A solar array's frame hangs on a 25 mm tilt pin by two cheeks, one at each side of the mast. Take the pin's axis as datum. The cheek joins the flat side of a square frame tube that runs across the axis, from 36 to 74 mm above it. Below the tube, a keeper plate lies on the cheek's outer face and reaches 35 mm to one side of the axis and 27 mm above and below it; its two M6 screws sit 23 mm to that side, 17 mm above and below. The pin must not turn in the cheek. Each cheek bears up to 10.5 kN, outdoors. Forty are needed every year.

The cheek links a pin to a tube 36 mm above it, and must leave a flat seat for the keeper. A single plate does both: 9.53 mm S355, laser cut and welded to the tube's side.

Its top is 150 mm wide, for a long weld, and ends 6 mm below the tube's upper edge, which leaves room for the weld bead. Below the tube the sides taper to a foot 72 mm wide, 32 mm under the axis. That still backs the whole keeper. All corners are rounded to 8 mm.

The 25 mm bore is reamed after welding, through both cheeks in one stroke. It has no bush, as the pin stands still here. Bearing pressure is 10,500 / (25 x 9.53) = 44 MPa. Two M6 threads through the plate take the keeper's screws; both cheeks have them, so that there is only one piece to make.

CAD program (CadQuery, mm):

```python
"""Pivot lug."""

import cadquery as cq

SLAB = 9.53
PIN_D = 25
LUG_FOOT = 36
LUG_TOP = 75
LUG_BELOW = 32
KEEPER_SCREWS = [(23, -17), (23, 17)]
BEAM_H = 38.1
BEAM_Z = 36
RAIL_Z = BEAM_Z + BEAM_H

top = RAIL_Z - 6
lug = (
    cq.Workplane("XY")
    .polyline([
        (-LUG_FOOT, -LUG_BELOW),
        (LUG_FOOT, -LUG_BELOW),
        (LUG_TOP, BEAM_Z),
        (LUG_TOP, top),
        (-LUG_TOP, top),
        (-LUG_TOP, BEAM_Z),
    ])
    .close()
    .extrude(SLAB)
    .edges("|Z")
    .fillet(8)
    .faces(">Z")
    .workplane(origin=(0, 0, SLAB))
    .hole(PIN_D)
    .pushPoints(KEEPER_SCREWS)
    .hole(6)
)

result = lug
```
